Each side of our stove needs a heat shield that air can rise behind: 4,000 a year.

Datum: centreline, body's front face, floor underside.
- Hot side wall at x = 270, from y = 0 to 582.
- The top plate overhangs to x = 301.5, with its underside at z = 504.
- Front support: two arms at y = 75 with upper faces at z = 0 and 482.8. Each has a prong at x = 283, 6 x 3 mm and 4 mm high.
- Rear support: a sheet shield with its outer face at y = 641.2 and its edge at x = 253. Pilot holes for 4.2 mm screws lie at x = 243, z = 52, 242 and 432.
- On the left side only, a 12 mm rod sticks out to x = 339 at y = 486, z = 448. The panel must go on and come off over it.

Keep the main face at least 25 mm off the wall.

This is light work for 1.2 mm DC01 sheet, turret punched and bent six times. The face stands 27 mm off the wall, just inside the top plate's edge, and slopes in to the wall at the front.

Air passes through two rows of 20 slots, 52 x 7 mm, and eight slots in each of the top and bottom lips. Repeated slots suit the punch, which makes each kind with one tool.

The lips lie on the two arms, and small slots drop over the prongs. At the rear the sheet steps in and laps the shield, where three screws hold it.

The panel is the same above and below its mid-height, so one part turned over fits either side. The rod's hole is 22 mm, which leaves 5 mm round the rod, enough to lift the panel 4 mm off its prongs. The price of a single part is an unused hole low on the right side.

The model, in CadQuery:

```python
"""Side panel. As it hangs on the right, about its mid-height; turned over, it is the left one."""

import math
import cadquery as cq

PLATE = 5
DUCT = 3
SKIN = 1.2
HALF = 270
PANEL_X, PANEL_H, PANEL_FRONT, PANEL_REAR, PANEL_LIP = 298, 484, 45, 589, 273
VENTS, VENT_PITCH, VENT_Y, VENT_ROW, VENT_L, VENT_W, KEYHOLE = 20, 26.7, 59, 189, 52, 7, 22
LIP_VENTS, LIP_VENT_PITCH, LIP_VENT_Y, LIP_VENT_X, LIP_VENT_L, LIP_VENT_W = 8, 31.8, 300, 285, 20, 12
HOOK_X = 283
HOOK_Y = 75
HOOK_W = 6
SHIELD_HALF = 253
SHIELD_Y = 640
SHIELD_SCREWS = [(x, PANEL_H / 2 + z) for x in (-243, 243) for z in (-190, 0, 190)]
CLEAR = 4.8
ROD_Y = VENT_Y + 16 * VENT_PITCH
ROD_Z = 448


def section(plane, t, *corners):
    """Sheet of thickness t folded along a mid-line, with inside radii of one thickness."""
    points = [cq.Vector(*corner) for corner in corners]
    runs = [(b - a).normalized() for a, b in zip(points, points[1:])]
    normals = [cq.Vector(-run.y, run.x) for run in runs]

    def side(d):
        """One face of the sheet: its start, three points of each bend, its end."""
        line = [points[0] + normals[0] * d]
        for corner, n1, n2 in zip(points[1:-1], normals, normals[1:]):
            r = math.copysign(1.5 * t, n1.cross(n2).z)
            centre = corner + (n1 + n2) * (r / (1 + n1.dot(n2)))
            line += [centre + n * (d - r) for n in (n1, (n1 + n2).normalized(), n2)]
        line.append(points[-1] + normals[-1] * d)
        return [(p.x, p.y) for p in line]

    right, left = side(-t / 2), side(t / 2)[::-1]
    sheet = cq.Workplane(plane).moveTo(*left[-1])
    for line in (right, left):
        sheet = sheet.lineTo(*line[0])
        for i in range(1, len(line) - 1, 3):
            sheet = sheet.lineTo(*line[i]).threePointArc(line[i + 1], line[i + 2])
        if line is right:
            sheet = sheet.lineTo(*line[-1])
    return sheet.close()


def across(y):
    """The upright plane at depth y; it faces the front."""
    return cq.Plane.named("XZ", origin=(0, y, 0))


half, step = PANEL_H / 2 - SKIN / 2, SHIELD_HALF + 2
panel = section(
    cq.Plane.XY(),
    SKIN,
    (HALF + 1, 2 * PLATE),
    (PANEL_X, PANEL_FRONT),
    (PANEL_X, PANEL_REAR),
    (step, PANEL_REAR),
    (step, SHIELD_Y + 1.5 * SKIN),
    (step - 21, SHIELD_Y + 1.5 * SKIN),
).extrude(half - 1.5 * SKIN, both=True)

lips = section(
    across(PANEL_FRONT + 3),
    SKIN,
    (PANEL_LIP, half),
    (PANEL_X, half),
    (PANEL_X, -half),
    (PANEL_LIP, -half),
).extrude(PANEL_FRONT - PANEL_REAR + 7)
panel = panel.union(lips)

vents = (
    cq.Workplane("YZ", origin=(PANEL_X, VENT_Y + VENT_PITCH * (VENTS - 1) / 2, 0))
    .rarray(VENT_PITCH, 2 * VENT_ROW, VENTS, 2)
    .slot2D(VENT_L, VENT_W, 90)
    .extrude(SKIN, both=True)
)
keyhole = (
    cq.Workplane("YZ", origin=(PANEL_X, ROD_Y, PANEL_H / 2 - ROD_Z))
    .circle(KEYHOLE / 2)
    .extrude(SKIN, both=True)
)
panel = panel.cut(vents).cut(keyhole)

lip_vents = (
    cq.Workplane("XY", origin=(LIP_VENT_X, LIP_VENT_Y, 0))
    .rarray(1, LIP_VENT_PITCH, 1, LIP_VENTS)
    .slot2D(LIP_VENT_L, LIP_VENT_W, 90)
    .extrude(PANEL_H, both=True)
)
hooks = (
    cq.Workplane("XY", origin=(HOOK_X, HOOK_Y, 0))
    .rect(HOOK_W + 1, DUCT + 1)
    .extrude(PANEL_H, both=True)
)
panel = panel.cut(lip_vents).cut(hooks)

screws = (
    cq.Workplane(across(SHIELD_Y))
    .pushPoints([(x, z - PANEL_H / 2) for x, z in SHIELD_SCREWS if x > 0])
    .circle(CLEAR / 2)
    .extrude(-5)
)
result = panel.cut(screws)
```
